- Carries an air piston's push through a bellows seal to the links that move a vacuum gate.
- Lengths count back from the link pin's axis, with the valve shut. Opening moves the stem back 24 mm.
- Link: 4 mm thick, with a round end of 5 mm radius. It swings on a 3.96 mm pin with 9.3 mm between head and retaining ring.
- Bellows disc: bore 12 mm, 1.5 mm thick, front face at 14.1 mm. The joint to it must be gas-tight.
- Bushing: bore 12.00 mm, from 40.6 to 60.1 mm.
- Piston rod: its shoulder meets the stem at 59.6 mm. Its spigot is 6.96 mm by 10 mm long, with a cross hole at mid-length for a 3 x 10 mm dowel.
- Load: 867 N along the stem and 190 N sideways at the pin.
- Dry vacuum of 1e-11 mbar ahead of the disc, air behind it.
- 600 a year.

One round bar does the sliding, sealing and pushing. It is 304L, so that it welds gas-tight to the bellows disc, and is turned, milled at the fork and ground to 11.96 mm, which leaves 0.04 mm in the bushing.

Stress peaks at the bushing's front edge: 190 · 41 / (π/32 · 11.96³) + 867 / 112 = 54 MPa, low for 304L.

The fork's slot is 4.2 mm wide, 0.1 mm clear on each side of the link, and ends 0.5 mm behind the link's round end. Flats 9.2 mm apart leave the pin 0.1 mm of end play.

At the back, a 7 mm socket takes the rod's spigot. It is 11 mm deep, 1 mm more than the spigot, so the shoulder seats first and carries the push. The cross hole is 2.98 mm for a press fit. It is drilled and reamed through stem and spigot together, with the shoulder seated, as two holes made apart would not line up for the dowel. The 10 mm dowel sinks 1 mm below the surface at both ends, because this stretch slides in the bushing.

The model, in FreeCAD:

```python
"""Stem. Of cold-drawn bar: at 6.9 bar on the closed stop, the stem link pushes it sideways with 190 N."""

import FreeCAD as App
import Part
from FreeCAD import Vector
from math import asin, atan2, cos, degrees, radians, sin, sqrt

EDGE = 0.4
SEAT_H = 0.5
ROOM_H = 20.4
CASE_END = -120
STEM_Y = -2.5
STEM_D, PLAY = 12, 0.04
STEM_END, STEM_NOSE, FORK_DEPTH = 55.5, 5, 5.5
SOCKET_D, SOCKET_L, DOWEL_D = 7, 10, 2.98  # a sunk 3 mm dowel is pressed through stem and rod
SOCKET_DEPTH = SOCKET_L + 1
PIN_D = 4
THIN, THICK, SIDE_PLAY = 2.5, 4, 0.1  # sheet for the links
FORK = THICK + 2 * SIDE_PLAY
STACK = FORK + 2 * THIN
GATE_T = 3.5
GATE_GAP = 0.05
LIFT = 1.55
HINGE_DROP = 3.5
WHEEL_D = 20
TRACK_PLAY = 0.15
FORE_RUN = 23.5
TOGGLE_L = 16
TOGGLE_Z = -6.3
AFT_PIN = 8
UPPER_L = 39
LOWER_L = 26
STEM_LINK_L = 12.5
OVER_CENTRE = 3
ANCHOR_Y = -20
DRIVE_R = 16.5
DRIVE_OFF = 10.5


def polar(length, angle):
    return Vector(length * cos(radians(angle)), length * sin(radians(angle)), 0)


def heading(v):
    return degrees(atan2(v.y, v.x))


AXLE_Z = (WHEEL_D - ROOM_H) / 2
HINGE_Z = ROOM_H / 2 - SEAT_H - GATE_GAP - GATE_T - HINGE_DROP
FORE_DROP = HINGE_Z - LIFT - AXLE_Z
FRONT_X = CASE_END + WHEEL_D / 2
HINGE_X = FRONT_X + sqrt(FORE_RUN**2 + FORE_DROP**2 - (HINGE_Z - AXLE_Z) ** 2)
TOGGLE_SHUT = degrees(asin((HINGE_Z - TOGGLE_Z) / TOGGLE_L))
AFT_X = HINGE_X + polar(TOGGLE_L, TOGGLE_SHUT).x
CLEVIS = Vector(AFT_X + AFT_PIN, TRACK_PLAY, 0)
SPAN = polar(UPPER_L, 0) + polar(LOWER_L, -OVER_CENTRE)
ANCHOR = Vector(CLEVIS.x + sqrt(SPAN.Length**2 - (CLEVIS.y - ANCHOR_Y) ** 2), ANCHOR_Y, 0)
CRANK = heading(CLEVIS - ANCHOR) - heading(SPAN)
DRIVE = ANCHOR + polar(DRIVE_R, CRANK) + polar(DRIVE_OFF, CRANK - 90)
STEM_PIN = Vector(DRIVE.x + sqrt(STEM_LINK_L**2 - (STEM_Y - DRIVE.y) ** 2), STEM_Y, 0)


def turned(*corners):
    """A solid of revolution about z, from (diameter, z) corners."""
    points = [Vector(d / 2, 0, z) for d, z in corners]
    profile = Part.Face(Part.makePolygon(points + points[:1]))
    return profile.revolve(Vector(0, 0, 0), Vector(0, 0, 1), 360)


d, end = STEM_D - PLAY, STEM_END - STEM_PIN.x
stem = turned((0, -STEM_NOSE), (d - 2 * EDGE, -STEM_NOSE), (d, EDGE - STEM_NOSE), (d, end - EDGE), (d - 2 * EDGE, end),
              (SOCKET_D, end), (SOCKET_D, end - SOCKET_DEPTH), (0, end - SOCKET_DEPTH))
for y in (0, (STACK + FORK) / 2, -(STACK + FORK) / 2):
    corner = Vector(-STEM_D / 2, y - FORK / 2, -STEM_NOSE)
    stem = stem.cut(Part.makeBox(STEM_D, FORK, FORK_DEPTH + STEM_NOSE, corner))  # the fork's slot and flats
for hole_d, z in ((PIN_D, 0), (DOWEL_D, end - SOCKET_L / 2)):
    stem = stem.cut(Part.makeCylinder(hole_d / 2, 2 * STEM_D, Vector(0, -STEM_D, z), Vector(0, 1, 0)))

result = stem.removeSplitter()
Part.show(result)
```
